This long left-hand member of a sun lounger's frame also forms the left foot leg. Left is as seen from the foot end, looking toward the head. We need 20,000 a year, for poolside use.

Measure forward from its rear end. It runs level, axis 316 mm above the floor. Two crossbars carry it in saddles of 12.5 mm radius at 33 and 708 mm. Spreaders are welded beneath at 475 and 1,155 mm. The back hinges on a level, crosswise M6 bolt at 290 mm.

The foot bar meets the leg 1,472 mm forward, 107 mm below the level axis and 4 mm outboard. Its cope is set for a leg raked 27 degrees forward and splayed 2 degrees outward. A 10 mm glide goes under the leg.

The seat test puts 800 N on this side, midway between foot and front crossbar, 865 mm apart. A rail alongside takes half the bending. Nearer the foot, the load bends the leg by an estimated 165 N m at the foot bar.

The saddles fix the outside at 25 mm, so wall and alloy are what I can choose. A 3 mm wall has a section modulus of 1,020 mm³. At mid-span, half of 800 x 865 / 4 = 173 N m gives about 85 MPa. At the foot bar, 165 N m gives about 160. Powder-coated 6061, aged to T6 after welding, stands about 170 there, so little is in hand.

Tube and leg are one piece with one bend of 63 degrees, which avoids a joint at the knee. The radius is 110 mm, 4.4 diameters, drawn in the soft T4 temper. The bend begins about 1,350 mm from the rear end, well clear of the front spreader. The leg runs 342 mm from the bend's corner to its end.

The 6.6 mm hinge hole is turned 2 degrees from square to the bend's plane, so that it lies level once the leg is splayed. It is drilled after welding, in line with the opposite tube's.

CAD program (FreeCAD, mm):

```python
"""Left side tube, as seen from the foot end. X runs forward from the rear end, Y up and Z outboard."""

from math import acos, cos, radians, sin, tan
import FreeCAD as App
import Part
from FreeCAD import Vector

LEFT = -1
WALL = 3  # side tubes and spreaders
PIVOT_HOLE = 6.6
TUBE_D, TUBE_BEND = 25, 110
TUBE_Z = 316
KNEE_Y, TAIL_Y = 148, 1565
LEG_RAKE, LEG_SPLAY = 27, 2
HINGE_Y = 1275
GLIDE_H = 10


def polar(start, length, angle):
    return start + Vector(length * cos(radians(angle)), length * sin(radians(angle)), 0)


rake, splay = radians(LEG_RAKE), radians(LEG_SPLAY)
GLIDE_R = GLIDE_H - 1
leg_tilt = acos(cos(rake) * cos(splay))
LEG = (TUBE_Z - GLIDE_R - (TUBE_D / 2 - GLIDE_R) * sin(leg_tilt)) / cos(leg_tilt) - (GLIDE_H - GLIDE_R)
knee = Vector(TAIL_Y - KNEE_Y, 0, 0)
setback = TUBE_BEND * tan(radians(90 - LEG_RAKE) / 2)  # from the knee to either end of the bend
bend_start = Vector(knee.x - setback, 0, 0)
bend_centre = Vector(knee.x - setback, -TUBE_BEND, 0)
bend_middle = polar(bend_centre, TUBE_BEND, (90 + LEG_RAKE) / 2)
bend_end = polar(knee, setback, LEG_RAKE - 90)
SIDE_PATH = Part.Wire([
    Part.LineSegment(Vector(0, 0, 0), bend_start).toShape(),
    Part.Arc(bend_start, bend_middle, bend_end).toShape(),
    Part.LineSegment(bend_end, polar(knee, LEG, LEG_RAKE - 90)).toShape(),
])


def round_bar(path, d):
    profile = Part.Wire([Part.makeCircle(d / 2, Vector(0, 0, 0), Vector(1, 0, 0))])
    return path.makePipeShell([profile], True, False)


def round_tube(path, d, wall):
    return round_bar(path, d).cut(round_bar(path, d - 2 * wall))


side = LEFT

hinge = Vector(TAIL_Y - HINGE_Y, 0, 0)
pivot_axis = App.Rotation(Vector(1, 0, 0), -side * LEG_SPLAY).multVec(Vector(0, 0, 1))  # level once the leg is splayed
pivot = Part.makeCylinder(PIVOT_HOLE / 2, 2 * TUBE_D, hinge - pivot_axis * TUBE_D, pivot_axis)

result = round_tube(SIDE_PATH, TUBE_D, WALL).cut(pivot)
Part.show(result)
```
